- Back plate of a cup lift. The drive is built and aligned on it at the bench, then hung in a kiosk.
- Heights are from the ground, widths from the lift's centreline.
- Hangs on four M6 weld studs with 7.5 mm flanges, at ±150 and heights of 470 and 770. The studs may stand 3 mm off.
- Guide rail: 320 long, centred at height 663, eight M3 screws 40 apart.
- Motor bracket: two M5 screws at ±30, height 455.
- Two limit sensors: M3 screws at +27, heights 518, 532, 794 and 808.
- A recess lies overhead; its lowest edges there are at 825.
- The lift pushes with 70 N, 62 mm in front of the plate.
- 100 a year, indoors.

Everything on the lift takes its alignment from this plate, so it is one flat piece of S235, cut by laser, then drilled and tapped in a jig and powder coated. For the coating the threads are plugged and the rail's seat is masked: powder would clog the threads and lie unevenly under the rail.

It is 5 mm thick for its threads: that gives an M5 screw one diameter of engagement and an M3 screw 1.7. The load is small, 70 N × 62 mm = 4.3 N m.

The plate is 340 wide, which leaves 20 mm outside the studs' centres. It runs from 440 to 823 mm in height, from 15 mm below the bracket's screws to the rail's upper end, and stays 2 mm under the recess.

The four stud holes are 14 mm. Round a 7.5 mm flange that allows 3.25 mm each way, enough for studs that stand 3 mm off. The nuts then need thick washers to bridge the holes.

The model, in FreeCAD:

```python
"""Lift plate."""

import FreeCAD as App
import Part
from FreeCAD import Vector

STIFFENER_X = 150
LIFT_STROKE = 270
LIFT_PLATE_W, LIFT_PLATE_T, LIFT_PLATE_Z = 340, 5, (440, 823)
LIFT_STUDS, STUD_HOLE = [(side * STIFFENER_X, z) for side in (-1, 1) for z in (470, 770)], 14  # 3.25 of play each way round a stud's flange
RAIL_PITCH = 40
RAIL_Z = 663
SLIDER_L = 42
MOTOR_Z = 483
BRACKET_PITCH = 60
LIMIT_X = 27
LIMIT_SCREWS = (11, 25)
LIMIT_Z = {way: RAIL_Z + way * (LIFT_STROKE + SLIDER_L) / 2 for way in (-1, 1)}  # the eyes: where the slider's leading edge stands at each end of the stroke


def block(x, y, z):
    """A box between three pairs of coordinates."""
    return Part.makeBox(x[1] - x[0], y[1] - y[0], z[1] - z[0], Vector(x[0], y[0], z[0]))


RAIL_HOLES = [(0, RAIL_Z + RAIL_PITCH * (k - 3.5)) for k in range(8)]
BRACKET_HOLES = [(side * BRACKET_PITCH / 2, MOTOR_Z - 28) for side in (-1, 1)]
LIMIT_HOLES = [(LIMIT_X, z - way * far) for way, z in LIMIT_Z.items() for far in LIMIT_SCREWS]


def make_lift_plate():
    """Its y is the height above the floor."""
    plate = block((-LIFT_PLATE_W / 2, LIFT_PLATE_W / 2), LIFT_PLATE_Z, (0, LIFT_PLATE_T))
    holes = []
    for d, points in ((3, RAIL_HOLES + LIMIT_HOLES), (5, BRACKET_HOLES), (STUD_HOLE, LIFT_STUDS)):
        for x, y in points:
            holes.append(Part.makeCylinder(d / 2, LIFT_PLATE_T + 2, Vector(x, y, -1)))
    return plate.cut(holes)


result = make_lift_plate()
Part.show(result)
```
